In a small outer-rotor motor, this part carries the magnet ring and turns the shaft. Measure along the axis from the shoulder on the shaft that it is pressed against, toward the motor.

- Shaft: 18-tooth spline, module 0.5, lands ground to 9.03 mm.
- Magnet ring: 44 mm bore, 46.4 mm outside; its end face lies at 0.8 mm. It is bonded on.
- The magnets run 0.3 mm from the stator, so the ring must run true.
- Coil heads reach to 2.2 mm, from a radius of 11.1 mm out to 18.5 mm. A fixed hub, 16 mm across, ends at 2.9 mm.
- A fixed cover lies 0.59 mm behind the shoulder plane.
- The housing round the ring has a 47.4 mm bore.
- Torque 0.6 N m peak, reversing; 2,560 rpm.
- Warm and dry.
- 6,000 a year.

The 0.3 mm magnet gap decides how this is made: the spline's lands centre the part on the shaft, so the spline is broached first, and spigot and flange are then turned in one chucking on an arbor that those lands centre. So all three share an axis. The material is 6061-T6.

The web is 1.6 mm thick and stays 0.6 mm clear of the coil heads. Inside them there is more room, so a 13 mm boss lengthens the spline to 2.4 mm and still clears the hub by 0.5 mm. The spline is broached to 9 mm across the lands, a 0.03 mm press. At 0.6 N m its flanks see 600 / (18 × 4.25 × 0.5 × 2.4) = 6.5 MPa.

The magnet ring sits on a 43.96 mm spigot, which leaves 0.04 mm for adhesive, and butts against a 0.8 mm rim of its own diameter. Six 8 mm holes in the web take out 1.3 g.

CAD program (build123d, mm):

```python
"""Rotor bell. The shaft's shoulder lies at z = 27.4, and the motor is toward -z."""

import math
from build123d import *

MODULE = 0.5
SUN_TEETH = 18
BACKLASH = 0.03
SPLINE_BORE = 8
SPLINE_D = 9
ROTOR_D = 46.4
YOKE_BORE = 44
ROTOR_AT = (14.5, 26.6)
BELL_WEB = (25.8, 27.4)
BELL_BOSS = 13
BELL_START = 25
BELL_HOLES = (6, 14, 8)


def sin(degrees):
    return math.sin(math.radians(degrees))


def cos(degrees):
    return math.cos(math.radians(degrees))


def tan(degrees):
    return math.tan(math.radians(degrees))


def polar(radius, angle):
    return radius * cos(angle), radius * sin(angle)


LOW = (Align.CENTER, Align.CENTER, Align.MIN)


def turned(profile):
    """The half section (r, z) of a turned piece, for revolve."""
    return Face(Wire.make_polygon([(r, 0, z) for r, z in profile]))


def teeth(count, addendum=1.0, dedendum=1.25, backlash=BACKLASH):
    """Involute teeth of 20 degrees, the first on +X: each flank as three points, by turns from root to tip and from tip to root."""
    pitch = MODULE * count / 2
    base, root, tip = pitch * cos(20), pitch - dedendum * MODULE, pitch + addendum * MODULE

    def half(r):
        pressure = math.acos(min(base / r, 1))
        return math.degrees((math.pi * MODULE / 2 - backlash) / 2 / pitch + tan(20) - math.radians(20) - math.tan(pressure) + pressure)

    radii = (root, (max(root, base) + tip) / 2 - 0.1 * MODULE, tip)
    return [[polar(r, 360 * k / count + way * half(r)) for r in radii[::-way]] for k in range(count) for way in (-1, 1)]


def spline_teeth():
    """The broached bore that the shaft's spline is pressed into: the lands centre it, and the flanks drive without play."""
    return [point for flank in teeth(SUN_TEETH, 0, (SPLINE_D - SPLINE_BORE) / 2 / MODULE) for point in flank]


def bell_profile():
    boss, spigot = BELL_BOSS / 2, YOKE_BORE / 2 - 0.02
    return [(0, BELL_START), (boss, BELL_START), (boss, BELL_WEB[0]), (spigot, BELL_WEB[0]), (spigot, ROTOR_AT[1]), (ROTOR_D / 2, ROTOR_AT[1]), (ROTOR_D / 2, BELL_WEB[1]), (0, BELL_WEB[1])]


with BuildPart() as bell:
    revolve(turned(bell_profile()), Axis.Z)
    with BuildSketch(Plane.XY.offset(BELL_START)):
        Polygon(*spline_teeth(), align=None)
    extrude(amount=BELL_WEB[1] - BELL_START, mode=Mode.SUBTRACT)
    with Locations((0, 0, BELL_WEB[0])), PolarLocations(BELL_HOLES[1], BELL_HOLES[0]):
        Cylinder(BELL_HOLES[2] / 2, BELL_WEB[1] - BELL_WEB[0], align=LOW, mode=Mode.SUBTRACT)

result = bell.part
```
